Inside a narrow duct beside a robot's camera mast, a 5 mm cable hangs in a loop that follows 500 mm of lift, and its fixed end must be held without being cut. A plastic block in the duct has a flat face, 12 mm high, with an M4 thread in the middle and a half-round groove of 2.3 mm radius, upright and 9 mm to one side; this part closes over it. The duct's back cover leaves 33 mm between its lips and 11 mm behind that face, including any screw head, the pull on the cable is some 20 N, and 200 are needed a year.

The cable moves every time the mast does, so the grip has to be even and free of sharp metal. The cap is a small acetal block, cut by laser from 12 mm sheet, with a single hole drilled through it.

Its groove has the same 2.3 mm radius as the block's. Together they make a 4.6 mm hole, which squeezes the 5 mm cable by 0.4 mm over 12 mm of its length. That holds it against the pull without crushing the cores.

The cap is 32 mm wide, 0.5 mm clear of each lip, and 7 mm thick. A flat M4 button head adds 2.2 mm, so 1.8 mm remains to the back cover, and 4.7 mm of plastic is left behind the groove. The 4.5 mm hole sits in the middle, clear of the cable.

CAD program (build123d, mm):

```python
"""Clamp cap. Z is up and x = 0 is the middle of the duct; the block's face is y = 471, and the back cover lies toward +Y."""

from build123d import *

UP = (0, 0, 1)
AFT = (0, 1, 0)
SKIN_T = 2
DUCT_X = (170, 215)
DUCT_Y = (372, 486)
DUCT_MID = sum(DUCT_X) / 2
CUT = Mode.SUBTRACT
BELOW = (Align.CENTER, Align.CENTER, Align.MAX)


def toward(at, way, across=None):
    return Location(Plane(at, x_dir=across, z_dir=way))


def outline(points, plane=Plane.XY):
    """A closed sketch. A third number rounds that corner, or chamfers it if negative."""
    with BuildSketch(plane) as sketch:
        Polygon(*[p[:2] for p in points], align=None)
        for x, y, size in (p for p in points if len(p) > 2 and p[2]):
            corner = sketch.vertices().sort_by_distance((x, y, 0))[0]
            if size > 0:
                fillet(corner, size)
            else:
                chamfer(corner, -size)
    return sketch.sketch


def oblong(x0, x1, y0, y1, r=0):
    return [(x0, y0, r), (x1, y0, r), (x1, y1, r), (x0, y1, r)]


def slab(points, start, end, plane=Plane.XY, mode=Mode.ADD):
    """Extrudes an outline between two levels of its plane."""
    extrude(outline(points, plane.offset(start)), end - start, dir=plane.z_dir, mode=mode)


def drill(spots, out, d, depth):
    """Holes into the face that looks toward out."""
    with Locations(*[toward(p, out) for p in spots]):
        Cylinder(d / 2, depth, align=BELOW, mode=CUT)


DUCT_HALF = (DUCT_X[1] - DUCT_X[0]) / 2 - SKIN_T
DUCT_BACK_T = 4
LOOP_LEAD = (DUCT_MID - 9, DUCT_Y[1] - 15)
CLAMP_HALF, CLAMP_CAP_T, CLAMP_BORE = DUCT_HALF - DUCT_BACK_T - 0.5, 7, 4.6  # the cap squeezes the 5 mm cable by 0.4


def clamp_groove():
    drill([(LOOP_LEAD[0] - DUCT_MID, LOOP_LEAD[1], 6)], UP, CLAMP_BORE, 12)


with BuildPart() as cap:
    slab(oblong(-CLAMP_HALF, CLAMP_HALF, LOOP_LEAD[1], LOOP_LEAD[1] + CLAMP_CAP_T), -6, 6)
    clamp_groove()
    drill([(0, LOOP_LEAD[1] + CLAMP_CAP_T, 0)], AFT, 4.5, CLAMP_CAP_T)

result = cap.part
```
